- One lies at each end of a permanent-magnet rotor. It keeps the magnets from creeping out endways, and metal can be drilled from it to balance the rotor.
- Datum: shaft axis and the end face of the rotor's core.
- Shaft seat: 22.08 mm over a straight knurl, running 2.5 mm past the core at the rear and 1.5 mm at the front, where it ends at a 26 mm collar.
- Core: ten-sided, 39.6 mm across flats.
- Magnets: ten round the core, radius 19.8 to 22.8, poles alternating. Their ends stand up to 0.3 mm inside the core's face.
- A wrap of 46 mm outside covers the magnets; the rotor must pass a 47 mm bore.
- 3000 rpm, about 120 °C.
- 60,000 a year.

Magnetic steel here would bridge neighbouring poles and waste their flux, so the disc is stainless 304. It is flat, and one stroke of a compound die cuts bore, holes and rim together, which keeps them concentric.

The outside is 44 mm. That covers the magnets' ends from radius 19.8 to 22 and stays 1 mm inside the wrap's surface, so the disc never comes near the stator. The bore is 22 mm and presses onto the knurl with 0.08 mm of grip, so no other fastening is needed.

It is 1.5 mm thick, which fits the 2.5 mm of seat behind the core with 1 mm to spare. At the front it just fills the 1.5 mm between the collar and the core, so its thickness also sets where the core sits. Ten 3 mm holes lie on a radius of 17 mm. The metal between them is backed by the core, so a balancing drill that breaks through there meets sheet steel and not a magnet.

The part in FreeCAD (millimetres):

```python
"""Balancing disc."""

import math
import FreeCAD as App
import Part
from FreeCAD import Vector

POLES = 10
CORE_BORE = 22
DISC_D, DISC_T, DISC_HOLE_D, DISC_HOLE_R = 44, 1.5, 3, 17


def ring(inner, outer, z0, z1):
    height = z1 - z0
    body = Part.makeCylinder(outer / 2, height, Vector(0, 0, z0))
    bore = Part.makeCylinder(inner / 2, height + 2, Vector(0, 0, z0 - 1))
    return body.cut(bore)


disc = ring(CORE_BORE, DISC_D, 0, DISC_T)

holes = []
for i in range(POLES):
    angle = 2 * math.pi * i / POLES
    position = Vector(DISC_HOLE_R * math.cos(angle), DISC_HOLE_R * math.sin(angle), -1)
    holes.append(Part.makeCylinder(DISC_HOLE_D / 2, DISC_T + 2, position))
disc = disc.cut(holes)

result = disc
Part.show(result)
```
